This wall parts the left rooms of a welded aluminium meal cabinet from the right ones. Lengthwise positions are from the cabinet's middle and heights from the floor's top. The wall runs from the rear wall's inner face at -513 mm to a bulkhead at 309 mm, and up to the ceiling's underside at 564.5 mm. Behind -485 mm a rounded top rim leaves only 536 mm of height. Cross walls butt against both its faces at -102 mm. The 6 mm floor and the 1.5 mm ceiling can have 10 mm holes on its line. Boxed meals, 7.5 kg in a room, lean on it on a 15 degree side slope. It is wiped down daily. One cabinet needs one, and 20 cabinets are built a year.

The load is small: 7.5 kg on 15 degrees pushes with 7.5 x 9.81 x sin 15 = 19 N, and the cross walls halve the free length. A flat 1.5 mm sheet of 5052 is enough. It welds to the rest of the cabinet and leaves a plain face to wipe.

The outline is laser-cut in one piece, 822 mm long, with the upper rear corner stepped down to 536 mm to pass under the rim. Two tabs at the foot and two at the head, at -400 and 200 mm, place the wall without a jig. They are 9.6 mm wide, and on the diagonal of a 1.5 mm sheet that is 9.7 mm, so they enter round 10 mm holes. The lower tabs are 5 mm deep and end 1 mm inside the floor. The upper ones end flush with the ceiling. Weld then fills the holes.

The model, in FreeCAD:

```python
"""Long partition."""

import FreeCAD as App
import Part
from FreeCAD import Vector

HALF_L = 515
CORNER = 30
ARC_X = HALF_L - CORNER
SHEET = 2
THIN = 1.5
FLOOR_T = 6
WALL_H = 536
BULKHEAD_X = 309
CEILING_H = WALL_H + CORNER - THIN
TAB = (9.6, FLOOR_T - 1)
LONG_TABS = (-400, 200)


def tabs(places):
    """Corners of the tabs along a wall's lower edge, and back along its upper edge."""
    half, depth = TAB[0] / 2, TAB[1]
    foot = [corner for u in places for corner in ((u - half, 0), (u - half, -depth), (u + half, -depth), (u + half, 0))]
    return foot, [(u, CEILING_H + THIN * (v < 0)) for u, v in foot[::-1]]


(foot, head), rear = tabs(LONG_TABS), SHEET - HALF_L
corners = [(rear, 0), *foot, (BULKHEAD_X, 0), (BULKHEAD_X, CEILING_H), *head, (-ARC_X, CEILING_H), (-ARC_X, WALL_H), (rear, WALL_H)]
points = [Vector(u, THIN / 2, v) for u, v in corners]
profile = Part.Face(Part.makePolygon(points + points[:1]))

result = profile.extrude(Vector(0, -THIN, 0))
Part.show(result)
```
